A chess table's top needs a core that carries a marble board and keeps its size in rooms between 30 and 65% humidity. Taking the centre of its underside as datum, it rests on a square frame of aprons, 548 mm inside and 584 mm outside. Mahogany edge strips, 22 mm wide, surround it to make 620 mm square; each has a tongue 6 mm thick and 8 mm long, centred at height 9 mm. A 1 mm veneer brings the finished surface to height 19 mm. The marble, 354 mm square with sharp corners, 12 mm thick and 4 kg, lies on eight pads, 40 x 10 x 1 mm, and stands 1 mm above that surface. Clips 1 mm thick are held by 3.5 x 16 screws at (±200, ±256) and (±256, ±200) mm. Players lean on it with 300 N. Forty a year.

A solid panel of this width would move by millimetres, so I use 18 mm plywood, 576 mm square, sawn from the sheet and routed.

The groove for the strips is 6.2 mm high and 8.5 mm deep, which leaves a glue line and keeps the tongue off the bottom. The marble's opening is 356 mm square, 1 mm clear a side, with its floor at height 7 mm. Its corners have a radius of 1.5 mm; above about 3.4 mm they would touch the stone's sharp corners.

A ledge 12 mm wide and 7 mm thick remains to carry the pads. Even with 340 N on only two of them it bends with about 3 MPa. Inside the ledge the board is cut away, which saves weight. Groove and rebate are both cut from one face, so the sheet's true thickness doesn't shift them. The clip screws' pilots are 15 mm deep and don't break through.

The part in CadQuery (millimetres):

```python
"""Top board. Grooved all round for the lippings, with a rebated opening for the stone."""

import cadquery as cq

TOP = 620
TOP_T = 19
FIT, GAP = 0.1, 0.5  # glue line and free play, a side
VENEER_T, LIP_W, LIP_TONGUE, LIP_TONGUE_T = 1, 22, 8, 6
SEAT_DEPTH, SEAT_R, STONE_GAP, LEDGE, LEDGE_R = 12, 1.5, 1, 12, 9
CORE, CORE_T = TOP - 2 * LIP_W, TOP_T - VENEER_T
STONE = 354
SEAT = STONE / 2 + STONE_GAP
APRON = 584
APRON_T = 18
INSIDE = APRON / 2 - APRON_T
CLIP_X = 200
CLIP_T = 1
CLIP_HOLE = 13
CLIP_GAP = 5
CLIP_SCREW_Y = INSIDE - CLIP_GAP - CLIP_HOLE
CLIP_SCREWS = [at for a in (-CLIP_X, CLIP_X) for b in (-CLIP_SCREW_Y, CLIP_SCREW_Y) for at in ((a, b), (b, a))]
PILOT = 2.5
SHORT = 16
CLIP_PILOT = SHORT - CLIP_T


def drill(d, depth):
    """A blind hole up from z = 0, with the drill's point."""
    tip = depth + 0.3 * d
    return (
        cq.Workplane("XZ")
        .polyline([(0, 0), (d / 2, 0), (d / 2, depth), (0.01, tip), (0, tip)])
        .close()
        .revolve(360, (0, 0, 0), (0, 1, 0))
    )


board = cq.Workplane("XY").box(CORE, CORE, CORE_T, centered=(True, True, False))

inner = CORE - 2 * (LIP_TONGUE + GAP)
groove = (
    cq.Workplane("XY")
    .workplane(offset=CORE_T / 2)
    .rect(CORE, CORE)
    .rect(inner, inner)
    .extrude(LIP_TONGUE_T / 2 + FIT, both=True)
)
board = board.cut(groove)

for half, corner, floor in ((SEAT, SEAT_R, TOP_T - SEAT_DEPTH), (SEAT - LEDGE, LEDGE_R, 0)):
    opening = (
        cq.Workplane("XY")
        .workplane(offset=floor)
        .rect(2 * half, 2 * half)
        .extrude(CORE_T)
        .edges("|Z")
        .fillet(corner)
    )
    board = board.cut(opening)

pilot = drill(PILOT, CLIP_PILOT).val()
pilots = cq.Workplane("XY").pushPoints(CLIP_SCREWS).eachpoint(lambda loc: pilot.moved(loc))
board = board.cut(pilots)

result = board
```
